An elbow joint is locked by squeezing its parts together along the pivot. We need the piece in the middle that the two locking screws pull on.

It lies in an 8 H7 hole through the arm's eye. Each end enters an 8 mm blind seat in a cheek, 3 mm deep. The cheeks' inner faces are 25 mm apart once squeezed. An M6 screw comes through the floor of each seat and reaches 9.5 mm beyond it. Each screw is tightened to 10 N m, about 8.3 kN.

All of that force must go into the squeezed parts, none into this piece as a strut. It must drop in by hand, and the joint will be loosened and reset many times. 240 a year.

The seats' floors lie 25 + 2 × 3 = 31 mm apart. I make the sleeve 30 mm long, so the screws close the joint before they reach its ends. At 31 mm or more it would prop the cheeks apart.

Its diameter is 7.9 mm, an easy fit in the holes. That leaves little metal round an M6 thread: π/4 × (7.9² − 6²) = 21 mm², and 8300 / 21 = 400 MPa. Aluminium or mild steel would yield. I choose 42CrMo4, quenched and tempered, turned and then blackened.

A 5 mm core hole runs right through, and each end is tapped M6 to a depth of 10.5 mm. The screws engage by about 9 mm, or 1.5 diameters, and don't bottom. Small end chamfers help it into the seats.

The part in CadQuery (millimetres):

```python
"""Pivot sleeve. Shorter than its seats allow, so that the pivot screws squeeze the elbow; its wall has the section of the screws' cores,
and is quenched and tempered to their strength."""

import cadquery as cq

SMALL_EDGE = 0.3
PITCH = {3: 0.5, 4: 0.7, 5: 0.8, 6: 1}
PIVOT_D = 8
PIVOT_PLAY = 0.1
PIVOT_LENGTH = 30
PIVOT_THREAD = 10.5
PIVOT_SCREW = 6


sleeve = (
    cq.Workplane("XY")
    .circle((PIVOT_D - PIVOT_PLAY) / 2)
    .extrude(PIVOT_LENGTH / 2, both=True)
    .faces("<Z or >Z")
    .edges()
    .chamfer(SMALL_EDGE)
    .faces(">Z")
    .workplane()
    .hole(PIVOT_SCREW - PITCH[PIVOT_SCREW])
)
for end in (">Z", "<Z"):
    sleeve = sleeve.faces(end).workplane().hole(PIVOT_SCREW, PIVOT_THREAD)  # M6

result = sleeve
```
